We show "open" or "closed" with a light plastic flag, moved by a rocker in the mechanism. Your part connects the two. Zero is the pin on the rocker; x runs to the rear, y up.

With the breaker open, the pin on the flag's crank is at (−24.0, 134.8). Both pins are 4.95 across. On closing, the rocker's pin goes down 14 mm in a few hundredths of a second and takes the flag along; on opening it pushes the flag back. The flag and its counter weigh little, so expect tens of newtons from the jerk. Crank and rocker lie in one plane on your part's side, and the pins' clips leave 3.3 mm between that plane and themselves. Indoors, 10,000 operations, 1,200 a year.

The pins are √(24.0² + 134.8²) = 137 mm apart, with nothing in the way, so a straight flat bar does it. I laser it from 2.5 mm DC01. In a gap of 3.3 it has 0.8 mm of side play, enough for coating and small errors of alignment.

It is 11 wide with round ends, which leaves 3 mm of metal round each 5 mm eye. When it pushes the flag back it is a thin strut, but it would buckle only at about π² x 210,000 x 14.3 / 137² = 1.6 kN, far above anything a flag can ask.

The eyes are reamed, since a laser-cut hole is too rough to turn on a pin for 10,000 operations. Zinc keeps it from rusting.

The model, in OpenSCAD:

```openscad
// Flag link.

$fn = 96;

function polar(radius, angle) = radius * [cos(angle), sin(angle)];

function heading(way) = atan2(way.y, way.x);

// The point at these distances from a and b, left (1) or right (-1) of the way from a to b.
function meet(a, from_a, b, from_b, side) =
    let (span = norm(b - a))
    a + polar(from_a, heading(b - a) + side * acos((span^2 + from_a^2 - from_b^2) / (2 * span * from_a)));

MAIN = [130, 130];
SMALL_PIN_D = 5;
ROCKER = [144, 243];
ROCKER_ARM = 57.5;
DRIVE_ARM = 32;
DRIVE_ANGLE = 146;
DRIVE_LINK = 93;
DRIVE_PIN = MAIN + polar(DRIVE_ARM, DRIVE_ANGLE);
ROLLER = meet(ROCKER, ROCKER_ARM, DRIVE_PIN, DRIVE_LINK, -1);
FLAG = [60, 365];
FLAG_CRANK = polar(32, 20);
THIN_LINK_T = 2.5;
FLAG_LINK_ARM = 30;
FLAG_LINK_PIN = ROCKER + polar(FLAG_LINK_ARM, heading(ROLLER - ROCKER));

// A face bounded by tangents round circles [centre, radius].
module outline(corners) {
    hull()
        for (corner = corners)
            translate(corner[0]) circle(r = corner[1]);
}

// A flat piece with round holes [centre, diameter]; its face is the child.
module plate(thickness, holes = []) {
    linear_extrude(height = thickness)
        difference() {
            children();
            for (hole = holes)
                translate(hole[0]) circle(d = hole[1]);
        }
}

end = FLAG + FLAG_CRANK - FLAG_LINK_PIN;

plate(THIN_LINK_T, [[[0, 0], SMALL_PIN_D], [end, SMALL_PIN_D]])
    outline([[[0, 0], 5.5], [end, 5.5]]);
```
